The first gear of a toy-sized drive sits on the motor's shaft and turns an acetal crown gear at a third of its speed. The motor runs at 9,600 rpm and stalls at about 0.0055 N m.

Measure from the motor's front face, along its shaft. The shaft is 2 mm, with a knurl of 2.15 mm over the crests at its end, and projects 9.5 mm. A boss of 6 mm surrounds it for the first 1.6 mm. The crown gear has 24 teeth of module 0.5, 20 degrees, between 7.45 and 8.45 mm from the face; their tips are 1.7 mm and their roots 2.73 mm from the shaft's axis. On the opposite side another gear passes 3.0 mm from that axis. Beyond the shaft's end, the next obstacle is 11.5 mm from the face. Up to 5.5 mm from the face, a screw boss of the gearbox on either side comes within 2.5 mm of the axis.

The piece must never slip on the shaft. 4,000 a year, running in grease.

A third of the crown's 24 teeth is 8. So few teeth would be undercut, so they are shifted outward by 0.3 module and their tips kept short. The tip radius is 2.6 mm: 0.4 mm from the passing gear and 0.13 mm above the crown's roots.

Under the teeth the root is 3.15 mm across. With a 1.95 mm bore only 0.6 mm of wall is left to hold the knurl. Nylon is tough enough to let the knurl bite without splitting, and it runs well on the acetal crown.

The teeth are 4 mm long, more than the crown's ring needs, so the position along the shaft isn't critical. Behind them a plain hub, 3.4 mm across and 2.5 long, adds grip and brings the press length to 6.5 mm. It ends 1.4 mm before the motor's boss, and passes between the screw bosses with 0.8 mm to spare on each side. The hub's end has a small lead-in for pressing, and it also takes the mould's gate, away from the teeth.

CAD program (build123d, mm):

```python
"""Pinion. Its tip is at z = 0, and its hub toward the motor."""

import math
from build123d import *

MODULE, PRESSURE, SHIFT, ADDENDUM, DEDENDUM, BACKLASH = 0.5, 20, 0.3, 1, 1.25, 0.1
STUB_ADDENDUM, STUB_DEDENDUM = 0.9, 1.15  # short teeth: at full height this pinion's would run almost to a point
PINION_T = 8
PINION_FACE, PINION_L, PINION_HUB_D, PINION_BORE = 4, 6.5, 3.4, 1.95
ROTOR_D = 2


def polar(r, degrees):
    return r * math.cos(math.radians(degrees)), r * math.sin(math.radians(degrees))


def peg(x, y, z0, z1, d, slope=0.0):
    """A round boss or core pin, d across at z0, that narrows toward z1 by its draft."""
    plane = Plane((x, y, z0), x_dir=(1, 0, 0), z_dir=(0, 0, z1 - z0))
    h = abs(z1 - z0)
    return Solid.make_cone(d / 2, d / 2 - slope * h, h, plane) if slope else Solid.make_cylinder(d / 2, h, plane)


def gear(teeth, shift, on_pin=False, addendum=ADDENDUM, dedendum=DEDENDUM):
    """An involute outline with a tooth on +x; on_pin, which this part leaves off, puts a gap on -x."""
    r, alpha = MODULE * teeth / 2, math.radians(PRESSURE)
    base, tip, root = r * math.cos(alpha), r + MODULE * (addendum + shift), r - MODULE * (dedendum - shift)
    involute = lambda radius: math.tan(a := math.acos(min(base / radius, 1))) - a
    thick = MODULE * (math.pi / 2 + 2 * shift * math.tan(alpha)) - BACKLASH / 2
    half = lambda radius: math.degrees(thick / (2 * r) + involute(r) - involute(radius))
    start = max(base, root)
    radii = (start, start + 0.4 * (tip - start), tip)
    with BuildSketch() as sketch:
        with BuildLine():
            for k in range(teeth):
                at = (k + on_pin * (teeth + 1) / 2) * 360 / teeth
                for side in (-1, 1):
                    ThreePointArc(*[polar(x, at + side * half(x)) for x in radii])
                    if start > root:
                        Line(polar(root, at + side * half(start)), polar(start, at + side * half(start)))
                Line(polar(tip, at - half(tip)), polar(tip, at + half(tip)))
                Line(polar(root, at + half(start)), polar(root, at + 360 / teeth - half(start)))
        make_face()
    return sketch.sketch


teeth = gear(PINION_T, SHIFT, False, STUB_ADDENDUM, STUB_DEDENDUM)
with BuildPart() as pinion:
    extrude(teeth, -PINION_FACE)
    add(peg(0, 0, -PINION_FACE, -PINION_L, PINION_HUB_D))
    Hole(PINION_BORE / 2)
    add(peg(0, 0, -PINION_L, 0.3 - PINION_L, ROTOR_D + 0.2, 0.6), mode=Mode.SUBTRACT)

result = pinion.part
```
